Background: a welded lifting deck stands on four jacks and four guide columns. Each has a foot plate, 110 mm square, that bolts up against the deck. This part is the deck's side of that joint, 480 a year.

- It is welded centrally under a rib 50 mm wide. At a jack, another 50 mm rib branches off square over the pad's middle. At a column, one runs across the first rib's end: its near side is 45 mm from the pad's middle, and its lower edge is rounded to 8 mm.
- The foot is 10 mm thick and is held by four M10 screws from below, on an 80 mm square. It floats 2 mm each way until they are tightened.
- There is no access from above for nuts.
- The columns are about 450 mm long and must stand square to the deck, though welding distorts it.
- Worst load: 18 kN upward through the foot.
- Room: 125 mm square, 14 mm deep.

Nuts cannot be reached, so the threads have to be in the pad. A plate 110 mm square and 12 mm thick gives M10 screws 12 mm of thread. The holes, at ±40 mm, lie clear of the 50 mm rib, so a screw may come through without hitting it. At a column, two of them reach just to the side of the rib across the end, so there a screw should stand out 2 mm at most: at that height the rounded edge still leaves it 2.7 mm.

Squareness comes from machining last. The blank is laser-cut from thicker S355, welded on, and then all eight pads are faced in one plane and tapped. A tilt of 0.1 mm across a pad would already put the end of a 450 mm column 0.4 mm out.

The pad stands out 30 mm beyond the rib on each side. With 18 kN spread over its face, bending there is only about 28 MPa. The size equals the foot's, so the two bear on each other fully, and the corners are rounded to 10 mm.

CAD program (FreeCAD, mm):

```python
"""Deck pad. All eight are faced in one plane and tapped once the deck is welded, so that the columns stand square to it."""

import FreeCAD as App
import Part
from FreeCAD import Vector

PAD_SIZE = 110
PAD_SHEET = 12
FOOT_BOLTS = (80, 80)


def corners(x, y):
    return [(x, y), (-x, y), (-x, -y), (x, -y)]


def rectangle(size):
    return corners(size[0] / 2, size[1] / 2)


def rounds(d, span, at=((0, 0),)):
    """Cylinders square to a plane, between two heights above it."""
    return [Part.makeCylinder(d / 2, span[1] - span[0], Vector(u, v, span[0])) for u, v in at]


def holes(shape, d, span, at=((0, 0),)):
    return shape.cut(rounds(d, span, at))


def slab(size, corner, span, at=(0, 0)):
    """A rectangle with round corners, between two z."""
    base = Vector(at[0] - size[0] / 2, at[1] - size[1] / 2, span[0])
    box = Part.makeBox(size[0], size[1], span[1] - span[0], base)
    upright = [e for e in box.Edges if abs(e.CenterOfMass.z - sum(span) / 2) < 1e-6]
    return box.makeFillet(corner, upright)


pad = slab((PAD_SIZE, PAD_SIZE), 10, (0, PAD_SHEET))
pad = holes(pad, 10, (0, PAD_SHEET), rectangle(FOOT_BOLTS))

result = pad
Part.show(result)
```
